At the rear of the deck, two blocks hold the fixed pivot pins of the scissor lift. Take the pin's axis as datum.

The deck's surface lies 30 mm below it. Deck and saddle under it have 9 mm holes for M8 screws, 38 mm ahead of and behind the axis. The pin is 20 mm, goes in from outside and must not turn; its flag has a screw hole for M6, 24 mm from the axis, in an end rounded to a radius of 8 mm, and may point any way that keeps this end off the deck. The inner scissor arm turns on the pin right beside the block, and loads it 24 mm inward from the block's middle. An outer arm, 25 mm wide and in line with the block, comes down to 37 mm above the axis when the lift is closed.

Each block may see 3 kN upward if the carrier catches on something as the lift starts, and takes 1.5 kN downward at rest. Make 200 a year, for damp surroundings.

With 3 kN on a 20 x 25 mm bore, the mean pressure is only 6 MPa. The arm pulls 24 mm beside the block's middle, and this moment of 72 N m adds 35 MPa at the bore's inner end. That makes 41 MPa, so plain S235 will do. A profile cut by laser from 25 mm plate, as wide as the arm above it, needs no welding; bore, thread and screw holes are then made in a jig, and the block is zinc plated.

Two feet, 12 mm high, reach 48 mm each way and take the M8 screws. When the lift pulls, it tips the block about the outer edge of its feet, 36.5 mm from the load and 12.5 mm from the screws. That puts 3 x 36.5 / 12.5 = 8.8 kN on the two, or 4.4 kN each, where an M8 of class 8.8 has a proof load of 21 kN. The body between them is 56 mm wide at the bottom, which leaves room for the screw heads. It narrows upward to a rounded top 19 mm over the axis. That keeps 9 mm of steel above the bore and 18 mm of air under the closing arm.

The thread for the flag lies 30° below the horizontal. Level with the axis the body is only 23 mm wide to each side, so a hole at 24 mm would miss it.

CAD program (FreeCAD, mm):

```python
"""Pivot block. Lies in the x-y plane, with the pin on the origin."""

import math
import FreeCAD as App
import Part
from FreeCAD import Vector

T = 3
DECK_Z = 296
COVER_Z = DECK_Z + T
ARM_W = 25
PIVOT_Z = 329
PIN_D = 20
FLAG_REACH = 24
BLOCK_PITCH = 76
FLAG_DIP = 30
SIDES = (-1, 1)

BLOCK_FOOT, BLOCK_FLAG = 12, (FLAG_REACH * math.cos(math.radians(FLAG_DIP)), -FLAG_REACH * math.sin(math.radians(FLAG_DIP)))

low, half = COVER_Z - PIVOT_Z, BLOCK_PITCH / 2 + 10
side = [(-half, low), (half, low), (half, low + BLOCK_FOOT), (28, low + BLOCK_FOOT), (28, -8), (12, 19), (-12, 19), (-28, -8), (-28, low + BLOCK_FOOT), (-half, low + BLOCK_FOOT)]
wire = Part.makePolygon([Vector(x, y, 0) for x, y in side + side[:1]])
block = Part.Face(wire).extrude(Vector(0, 0, ARM_W))

upright = [e for e in block.Edges if abs(e.CenterOfMass.z - ARM_W / 2) < 0.01]
block = block.makeFillet(14, [e for e in upright if abs(e.CenterOfMass.y - 19) < 0.01])

upright = [e for e in block.Edges if abs(e.CenterOfMass.z - ARM_W / 2) < 0.01]
block = block.makeFillet(3.5, [e for e in upright if abs(e.CenterOfMass.y - (low + BLOCK_FOOT)) < 0.01 and abs(e.CenterOfMass.x) < half - 1])

holes = [
    Part.makeCylinder(PIN_D / 2, ARM_W),
    Part.makeCylinder(6 / 2, ARM_W, Vector(*BLOCK_FLAG, 0)),
]
holes += [Part.makeCylinder(9 / 2, -low, Vector(s * BLOCK_PITCH / 2, 0, ARM_W / 2), Vector(0, -1, 0)) for s in SIDES]
for hole in holes:
    block = block.cut(hole)

result = block
Part.show(result)
```
